Power, network, stop and start all come together on one plate low on the back of a reception robot. The shell has a recess for it, 125 x 61 with 5 mm corners, and M3 threads on 112 x 48 about the same centre. Behind the plate the shell is open over 101 x 48.

What it carries, by thread and front diameter: power inlet M20, 26 mm; network socket M20, 26 mm; stop button M16, 26 mm; start button M12, 14 mm. Their back nuts are 24, 24, 19 and 14 across flats. Staff will hit the stop in a hurry, so reckon with 50 N on it, and nobody should press start by mistake while doing so. It's seen by staff every day. Five a year, indoors.

Four round holes in a flat plate that must not give under a slap: 2 mm aluminium sheet, laser cut and anodised black. Even as a plain strip across the 48 mm between the screw rows, it bends by less than 0.1 mm under 50 N.

The plate is 124 x 60 with 4.5 mm corners, half a millimetre clear of the recess on every side. Power, network and stop sit in a row 8 mm below the centre, 34 apart, which leaves 8 mm between their 26 mm fronts. Start goes 15 above the centre, between network and stop. It is 28.6 mm from the stop's centre, so 8.6 mm separate the two buttons' edges, and it is much the smaller. All the nuts stay inside the shell's 101 x 48 opening.

Each hole is 0.3 mm over its thread. The corner holes are 3.4 mm for the M3 screws.

The part in FreeCAD (millimetres):

```python
"""Inlet panel."""

import FreeCAD as App
import Part
from FreeCAD import Vector

PANEL_SIZE = (124, 60)
PANEL_T = 2
PANEL_SCREWS = (112, 48)
PANEL_PITCH = 34
SOCKET_ROW, START_ROW = -8, 15
CLEARANCE = {2: 2.4, 2.5: 2.9, 3: 3.4, 4: 4.5, 5: 5.5}


def grid(size):
    return [(i * size[0] / 2, j * size[1] / 2) for j in (-1, 1) for i in (-1, 1)]


SOCKETS = {"power": ((-PANEL_PITCH, SOCKET_ROW), 20), "network": ((0, SOCKET_ROW), 20), "stop": ((PANEL_PITCH, SOCKET_ROW), 16),
           "start": ((PANEL_PITCH / 2, START_ROW), 12)}  # place on the panel, and thread


panel = Part.makeBox(*PANEL_SIZE, PANEL_T, Vector(-PANEL_SIZE[0] / 2, -PANEL_SIZE[1] / 2, 0))
panel = panel.makeFillet(4.5, [e for e in panel.Edges if e.BoundBox.ZLength > PANEL_T / 2])

holes = [Part.makeCylinder(CLEARANCE[3] / 2, PANEL_T, Vector(x, y, 0)) for x, y in grid(PANEL_SCREWS)]
for place, d in SOCKETS.values():
    holes.append(Part.makeCylinder(d / 2 + 0.15, PANEL_T, Vector(*place, 0)))

result = panel.cut(holes)
Part.show(result)
```
